The carrier hangs a tool drum from two swinging links. Origin: front link's upright axis; x rearward, y outboard, heights from the hood's rim.

- Front link: lugs' outer faces at 243 and 437, held by 25 mm pins from above and below, each with a 54 mm flange and three M5 on a 40 mm circle. It swings from 2° to -68°.
- Rear link: axis 343.4 mm away at 48°, lugs' inner faces at 220 and 420. Its 20 mm pins carry 42 x 15 taper bearings, backs at 224 and 416; 36 mm covers close them inside the fork.
- Drum axle: 40 mm, at (-92, 0). Its sleeve bears upward at 192, with an 8 mm dowel at (-122, 0), and its washer downward at 264.
- Index housing: 76 mm barrel at (5.5, 169), 104 mm square flange at 225, turned 48°, four M8 on 120 mm.
- Stop pad: 12 mm shank, seat (144, 113, 426), facing -88°.
- Guard stays: M8 at (-140, -39) and (-140, 123), height 223.
- Lifting eye: M12 at (-137, 54), height 221.
- Leads: M5 for the earth lead at (75, 218), height 229; three M5 for cable clips on the frame.

Loads: 1.4 kN hung below, 2.2 kN mean on the pad. Coolant splash. 500 a year.

Two forks, an axle boss, a motor seat and a stop have to hold their places in one piece, at 500 a year. That calls for a sand casting. I take ductile iron, because the pad is struck at every tool change.

The front end is a wide fork outside the link's lugs, and the rear end a narrow one that holds the bearings inside the other link. Between them stands a 16 mm web under a top bar, cored from both sides. Toward the front link the frame is left open, so that the link can swing in. A solid block on the bar backs the stop pad.

The axle gets a 72 mm long bore through a 160 mm round base and an 80 mm boss, which keeps the hanging drum upright. A 16 mm deck joins the base to the motor's seat. All pivots, the axle bore and the motor seat are machined in one set-up, so their axes come out parallel.

The part in build123d (millimetres):

```python
"""Carrier, about the front link's axis, here called the front knuckle.

s runs from there to the rear link's axis, t to its left.
The links' fixed pivots, GUARD_SCREW_Y and STAY_FOOT_X are counted from the column bracket that carries the links.
"""

from functools import cache
from itertools import product as pairings
from math import asin, atan2, cos, degrees, dist, radians, sin
from build123d import *

def polar(radius, angle, centre=(0, 0)):
    return (centre[0] + radius * cos(radians(angle)), centre[1] + radius * sin(radians(angle)))


def along(origin, angle, u, v):
    """The point u along a direction and v to its left."""
    return polar(v, angle + 90, polar(u, angle, origin))


def heading(a, b):
    return degrees(atan2(b[1] - a[1], b[0] - a[0]))


def circle_of(radius, count, start=0, centre=(0, 0)):
    return [polar(radius, start + k * 360 / count, centre) for k in range(count)]


DRAFT, STOCK = 1, 3  # degrees from the parting; what is machined off
CAST_EDGE = 3
CAST_ROOT = 5
CAST_BLEND = 12
CAST_CORNER, POCKET_CORNER = 6, 10  # radii in a casting's plan and in its cored pockets
LEAD_IN = 1  # chamfer at the mouth of a bore
LINK_LENGTH = 340
LINK_ANGLE = 182  # the links' direction with the drum at the spindle
FRONT_PIVOT = (-510, 35)
REAR_PIVOT = (-280, 290)
FRONT_KNUCKLE = polar(LINK_LENGTH, LINK_ANGLE, FRONT_PIVOT)
SPAN = dist(FRONT_PIVOT, REAR_PIVOT)
SPAN_ANGLE = heading(FRONT_PIVOT, REAR_PIVOT)
LINK_HEIGHT = 252
FRONT_LINK_Z = 214
REAR_LINK_Z = 194
LUG_RUN_IN = 7  # a lug's flanks leave the body so far from its end
OUTER_LUG, INNER_LUG, LUG_GAP, LUG_R = 26, 30, 3, 32
INNER_LUG_Z = OUTER_LUG + LUG_GAP
STOP_U, STOP_Z, STOP_REACH = 192, 212, 108  # the stop pad's seat lies STOP_REACH inside the pivot line
STRIKE_SHANK = (12, 18)
CAP_PCD = 40
CAP_SEAT_D = 56
CAP_HOLES = circle_of(CAP_PCD / 2, 3, 180)  # on links and carrier, one screw stands toward the lug's tip
PIN_SHANK_D = 25
PIVOT_BEARING = (20, 42, 15)  # bore, outside, width
PIVOT_BEARING_Z = INNER_LUG_Z + 1  # under the outer lug's face
COVER_BORE = 36
SEAT_GRIP = 0.03  # an outer ring's seat is so much under size
ANVIL_Z = (408, 444)  # foot and top of the block that carries the stop pad
BASE_Z, BASE_TOP, BASE_R = 192, 225, 80  # BASE_TOP is the motor's pad
DECK_Z, DECK_EDGE = 223, 8
DECK, DECK_PLAN = 16, [(164, 226), (-6, 262), (-165, 152), (-165, 0), (-92, 0), (-15, 13)]  # x, y from the front knuckle
BOSS_R, BOSS_TOP = 40, 264
EARTH_BOSS, EARTH_BOSS_D, EARTH_TOP = (75, 218), 18, 229  # on the deck, faced bare for the earth lead
BAR_T, BAR_START, BAR_END, BAR_CHAMFER = (-18, 50), (60, 70), 298, 12
FRAME_FOOT, FRAME_START = 201, 46  # z, s
FRAME_WEB, FRAME_POCKET, ANVIL_LAND = (4, 20), (64, 272), (142, 398)  # t; s; s and z
ANVIL_U, ANVIL_TAIL = (32, -20), (290, -10)  # its face, from the stop bar's axis; s, t
DRUM_OFFSET = (-92, 0)  # from the front knuckle
LIFTING_EYE, LIFTING_SEAT_D, LIFTING_SEAT_Z = polar(70, 130, DRUM_OFFSET), 32, DECK_Z - 2
AXLE_D = 40
GENEVA_CENTRES, GENEVA_ANGLE = 195, 60
INDEX_HOUSING_D = 76
MOTOR_SQUARE = 104
MOTOR_CORNER = 8
MOTOR_PCD = 120
MOTOR_OFFSET = polar(GENEVA_CENTRES, GENEVA_ANGLE, DRUM_OFFSET)
SLEEVE_DOWEL = (-30, 0)
GUARD_SCREW_Y = (-16, 146)
STAY_FOOT_X = -990
TO_Y = Rot(-90, 0, 0)
TO_MINUS_Y = Rot(90, 0, 0)
CARRIER_CLIPS = {
    "under": (8, Rot(0, 0, SPAN_ANGLE) * Pos(232, 20, FRAME_FOOT) * Rot(180, 0, 90)),
    "web": (8, Rot(0, 0, SPAN_ANGLE) * Pos(115, FRAME_WEB[0], 340) * TO_MINUS_Y * Rot(0, 0, -70)),
    "bar": (8, Rot(0, 0, SPAN_ANGLE) * Pos(225, BAR_T[0], 456) * TO_MINUS_Y),
}
CUT = Mode.SUBTRACT


def outline(points, corner=0):
    with BuildSketch(mode=Mode.PRIVATE) as sketch:
        with BuildLine():
            if corner:
                FilletPolyline(*points, radius=corner, close=True)
            else:
                Polyline(*points, close=True)
        make_face()
    return sketch.sketch


def tangent(point, centre, radius, side):
    """Where a line from the point touches the circle: side 1 passes it on the left."""
    turn = degrees(asin(radius / dist(point, centre)))
    return polar(radius, heading(point, centre) + side * (turn + 90), centre)


def lug(centre, radius, points):
    """An outline that runs from the last point round the circle to the first; the points run anticlockwise."""
    start, end = tangent(points[-1], centre, radius, -1), tangent(points[0], centre, radius, 1)
    sweep = (heading(centre, end) - heading(centre, start)) % 360
    with BuildSketch(mode=Mode.PRIVATE) as sketch:
        with BuildLine():
            Polyline(end, *points, start)
            ThreePointArc(start, polar(radius, heading(centre, start) + sweep / 2, centre), end)
        make_face()
    return sketch.sketch


def slab(sketch, low, high, mode=Mode.ADD, plane=Plane.XY):
    extrude(plane.offset(low) * sketch, amount=high - low, dir=plane.z_dir, mode=mode)


def creases(part):
    """Each sharp edge, with the normals of its two faces."""
    normals = {}
    for face in part.faces():
        for edge in face.edges():
            normals.setdefault(edge, []).append(face.normal_at(edge @ 0.5))
    return {edge: pair for edge, pair in normals.items() if len(pair) == 2 and pair[0].get_angle(pair[1]) > 5}


def roots(part):
    """The sharp inside corners."""
    return [edge for edge, (a, b) in creases(part).items() if part.is_inside(edge @ 0.5 + (a - b).normalized() * 0.2)]


def drawn(sketch, wide, *ends, mode=Mode.ADD, plane=Plane.XY, edge=0, floor=0, angle=DRAFT):
    """A cast shape, widest at one level and drafted toward each end. edge rounds all its edges, floor only those at its ends."""
    with BuildPart(mode=Mode.PRIVATE) as body:
        for face, end in pairings((Sketch() + sketch).faces(), ends):
            with BuildPart() as half:
                extrude(face, amount=abs(end - wide), dir=(0, 0, end - wide))
                draft([wall for wall in half.faces() if abs(wall.normal_at().Z) < 0.01], Plane.XY if end > wide else Plane.YX, angle)
                if floor:
                    fillet(half.edges().group_by(Axis.Z)[-1 if end > wide else 0], floor)
        if edge:
            fillet(list(creases(body.part)), edge)
    add(body.part.moved(plane.offset(wide).location), mode=mode)


def rectangle(x, y, corner=0):
    return outline([(x[0], y[0]), (x[1], y[0]), (x[1], y[1]), (x[0], y[1])], corner)


def square(size, corner=0):
    return rectangle((-size / 2, size / 2), (-size / 2, size / 2), corner)


def disc(centre, d):
    with BuildSketch(mode=Mode.PRIVATE) as sketch:
        with Locations(centre):
            Circle(d / 2)
    return sketch.sketch


def rounded(shape, radius):
    """The outline with its corners rounded."""
    with BuildSketch(mode=Mode.PRIVATE) as sketch:
        add(shape)
        ways = {}
        for edge in sketch.edges():
            for t in (0, 1):
                ways.setdefault(min(sketch.vertices(), key=lambda corner: dist(corner, edge @ t)), []).append(edge % t)
        fillet([corner for corner, (a, b) in ways.items() if a.cross(b).length > 0.01], radius)
    return sketch.sketch


def rounds(places, d, low, high, mode=Mode.ADD, plane=Plane.XY):
    with Locations(*[plane.offset(low).location * Pos(*place) for place in places]):
        Cylinder(d / 2, high - low, align=(Align.CENTER, Align.CENTER, Align.MIN), mode=mode)


def holes(places, d, low, high, plane=Plane.XY):
    rounds(places, d, low, high, CUT, plane)


def bores(places, d, mouth, floor, plane=Plane.XY, lead=LEAD_IN):
    """Holes with a lead-in at their mouths."""
    holes(places, d, *sorted((mouth, floor)), plane)
    with Locations(*[plane.offset(mouth).location * Pos(*place) * Rot(180 * (floor < mouth), 0, 0) for place in places]):
        Cone(d / 2 + lead, d / 2, lead, align=(Align.CENTER, Align.CENTER, Align.MIN), mode=CUT)


AXIS = [(0, 0)]
FRONT = Plane.XZ  # sketch x, z; its offsets run along -y


def outer_lugs(z):
    return [(z, z + OUTER_LUG), (z + LINK_HEIGHT - OUTER_LUG, z + LINK_HEIGHT)]


def inner_lugs(z):
    return [(z + INNER_LUG_Z, z + INNER_LUG_Z + INNER_LUG), (z + LINK_HEIGHT - INNER_LUG_Z - INNER_LUG, z + LINK_HEIGHT - INNER_LUG_Z)]


PIN_TAP, CLIP_TAP = 16, 14  # depths of the M5 holes
CUP_SEAT_D, CUP_FLOOR = PIVOT_BEARING[1] - SEAT_GRIP, PIVOT_BEARING_Z + PIVOT_BEARING[2]


def pin_seats(centre, z, turn=0):
    """Spot faces, H7 bores and cap screw threads in a pair of outer lugs."""
    for face, way in ((z, 1), (z + LINK_HEIGHT, -1)):
        seat = face + way * STOCK
        holes([centre], CAP_SEAT_D, *sorted((face - way * STOCK, seat)))
        bores([centre], PIN_SHANK_D, seat, face + way * (OUTER_LUG + 1))
        holes([along(centre, turn, *hole) for hole in CAP_HOLES], 5, *sorted((seat, seat + way * PIN_TAP)))


def bearing_seats(centre, z):
    """Shouldered seats for a pair of taper roller bearings, in the inner lugs."""
    for face, way in ((z, 1), (z + LINK_HEIGHT, -1)):
        mouth = face + way * INNER_LUG_Z
        holes([centre], COVER_BORE, *sorted((mouth, mouth + way * (INNER_LUG + 1))))
        bores([centre], CUP_SEAT_D, mouth, face + way * CUP_FLOOR)


STRIKE_HOLE = (STRIKE_SHANK[0] - 0.02, STRIKE_SHANK[1] + 2)  # reamed for a press fit


def strike_seat(place):
    holes(AXIS, STRIKE_HOLE[0], -STRIKE_HOLE[1], 0, Plane(place))


def clip_holes(clips, depth=CLIP_TAP):
    for _, place in clips.values():
        holes(AXIS, 5, -depth, 0, Plane(place))


FACING_Z = (ANVIL_Z[0] - 2 * CAST_ROOT, ANVIL_Z[1] + 2 * CAST_ROOT)
MOTOR_BOLTS = circle_of(MOTOR_PCD / 2, 4, 45)
MOTOR_TAPS = [along(MOTOR_OFFSET, SPAN_ANGLE, *bolt) for bolt in MOTOR_BOLTS]
STAY_FEET = [(STAY_FOOT_X - FRONT_KNUCKLE[0], y - FRONT_KNUCKLE[1]) for y in GUARD_SCREW_Y]
CARRIER_DOWEL, DOWEL_HOLE = along(DRUM_OFFSET, 0, *SLEEVE_DOWEL), 10.5
ANVIL_AT = along((0, 0), LINK_ANGLE, STOP_U - LINK_LENGTH, -STOP_REACH)
ANVIL_SEAT = Location((*ANVIL_AT, FRONT_LINK_Z + STOP_Z), (0, 0, LINK_ANGLE)) * TO_Y
ANVIL_FACING = [along(ANVIL_AT, LINK_ANGLE, u, v) for u, v in ((-30, 0), (17, 0), (17, 30), (-30, 30))]
AXLE_CORE_D = AXLE_D - 2 * STOCK


def on_bar(s, t):
    return along((0, 0), SPAN_ANGLE, s, t)


FLANGE_ROOM, FLANGE_ROOM_R = [on_bar(s, t) for s, t in ((-35, -75), (35, -75), (35, 35), (-35, 35))], 30  # milled under the lower lug, for its pin


def carrier_frame():
    """A wide fork at the front knuckle and a narrow one at the rear, with a web and the stop's anvil between them."""
    (inner, outer), (web_in, web_out) = BAR_T, FRAME_WEB
    (_, lug_top), (bar_foot, bar_top) = outer_lugs(FRONT_LINK_Z)
    (foot, lower), (upper, head) = inner_lugs(REAR_LINK_Z)
    start, end, neck, drafted = -2 * LUG_R, SPAN + 2 * LUG_R, BAR_END - LUG_RUN_IN, (DECK_Z + lug_top) / 2
    side = Plane(Rot(0, 0, SPAN_ANGLE) * FRONT.location)  # sketch s, z; offsets run along -t
    with BuildPart() as frame:
        rear = [on_bar(neck, outer - BAR_CHAMFER), on_bar(neck, inner)]
        bar = lug((0, 0), LUG_R, [on_bar(BAR_START[0], inner), *rear[::-1], on_bar(neck - BAR_CHAMFER, outer), on_bar(BAR_START[1], outer)])
        plan = rounded([bar, lug(on_bar(SPAN, 0), LUG_R, rear)], CAST_CORNER)
        drawn(plan, drafted, FRAME_FOOT)
        slab(plan, drafted, bar_top)
        with BuildSketch(mode=Mode.PRIVATE) as forks:
            add(outline([(start, FRAME_FOOT), (BAR_END - 1, FRAME_FOOT), (BAR_END, foot), (end, foot), (end, lower), (BAR_END, lower), (BAR_END, upper), (end, upper), (end, head),
                         (BAR_END, head), (BAR_END, bar_top), (start, bar_top), (start, bar_foot), (FRAME_START, bar_foot), (FRAME_START, lug_top), (start, lug_top)]))
            fillet(forks.vertices().filter_by_position(Axis.X, BAR_END, BAR_END).filter_by_position(Axis.Y, foot, head), CAST_BLEND)
            fillet(forks.vertices().filter_by_position(Axis.X, FRAME_START, FRAME_START), CAST_ROOT)
        slab(forks.sketch, -2 * outer, 2 * outer, Mode.INTERSECT, side)
        fillet(list(creases(frame.part)), CAST_EDGE)
        anvil = [*[along(ANVIL_AT, LINK_ANGLE, u, STOCK) for u in ANVIL_U], on_bar(*ANVIL_TAIL)]
        drawn(outline(anvil, CAST_EDGE + 1), *ANVIL_Z, edge=CAST_EDGE)
        fillet(roots(frame.part), CAST_ROOT)
        # Cored from both sides down to the web; the inner side is open toward the front link
        post, (land_s, land_z), cored = FRAME_POCKET[1], ANVIL_LAND, {"plane": side, "mode": CUT, "floor": CAST_ROOT}
        drawn(outline([(start, lug_top), (post, lug_top), (post, land_z), ANVIL_LAND, (land_s, bar_foot), (start, bar_foot)], POCKET_CORNER), 2 * LUG_R, -web_in, **cored)
        drawn(rectangle(FRAME_POCKET, (DECK_Z + CAST_ROOT, bar_foot), POCKET_CORNER), -outer - 1, -web_out, **cored)
    return frame.part


@cache
def carrier_casting():
    """About the front knuckle. Parted at the deck's upper edge; a core on each side forms the frame."""
    frame = carrier_frame()
    with BuildPart() as casting:
        # The round base under the drum's boss, and the deck behind it
        drawn(outline(DECK_PLAN, CAST_BLEND), DECK_Z, DECK_Z - DECK, floor=CAST_EDGE)
        drawn(disc(DRUM_OFFSET, 2 * BASE_R), DECK_Z, BASE_Z - STOCK)
        fillet(roots(casting.part), CAST_ROOT)
        fillet(casting.edges().group_by(Axis.Z)[-1], DECK_EDGE)
        drawn(disc(DRUM_OFFSET, 2 * BOSS_R + 1), DECK_Z, BOSS_TOP + STOCK)
        fillet(roots(casting.part), CAST_ROOT)
        add(frame)
        drawn(Pos(*MOTOR_OFFSET) * Rot(0, 0, SPAN_ANGLE) * square(MOTOR_SQUARE, MOTOR_CORNER), DECK_Z, BASE_TOP + STOCK)
        drawn(disc(EARTH_BOSS, EARTH_BOSS_D), DECK_Z, EARTH_TOP + STOCK)
        fillet(roots(casting.part), CAST_EDGE)
        drawn(disc(DRUM_OFFSET, AXLE_CORE_D), BOSS_TOP + STOCK, BASE_Z + 10, mode=CUT, floor=CAST_ROOT)
    return casting.part


with BuildPart() as carrier:
    add(carrier_casting())
    holes([DRUM_OFFSET], 2 * BASE_R + 2, BASE_Z - 2 * STOCK, BASE_Z)
    holes([DRUM_OFFSET], 2 * BOSS_R + 2, BOSS_TOP, BOSS_TOP + 2 * STOCK)
    bores([DRUM_OFFSET], AXLE_D, BASE_Z, BOSS_TOP)
    holes([CARRIER_DOWEL], 8, BASE_Z, BASE_Z + DOWEL_HOLE)
    slab(outline(FLANGE_ROOM, FLANGE_ROOM_R), BASE_Z, FRONT_LINK_Z, CUT)
    pin_seats((0, 0), FRONT_LINK_Z, SPAN_ANGLE)
    bearing_seats(on_bar(SPAN, 0), REAR_LINK_Z)
    slab(outline(ANVIL_FACING), *FACING_Z, CUT)
    strike_seat(ANVIL_SEAT)
    slab(Pos(*MOTOR_OFFSET) * Rot(0, 0, SPAN_ANGLE) * square(MOTOR_SQUARE + 2), BASE_TOP, BASE_TOP + 2 * STOCK, CUT)
    bores([MOTOR_OFFSET], INDEX_HOUSING_D, BASE_TOP, BASE_Z)
    holes([*MOTOR_TAPS, *STAY_FEET], 8, BASE_Z, BASE_TOP)
    holes([EARTH_BOSS], EARTH_BOSS_D + 2, EARTH_TOP, EARTH_TOP + 2 * STOCK)
    holes([EARTH_BOSS], 5, EARTH_TOP - CLIP_TAP, EARTH_TOP)
    holes([LIFTING_EYE], LIFTING_SEAT_D, LIFTING_SEAT_Z, BASE_TOP)
    holes([LIFTING_EYE], 12, BASE_Z, LIFTING_SEAT_Z)
    clip_holes(CARRIER_CLIPS)

result = carrier.part
```
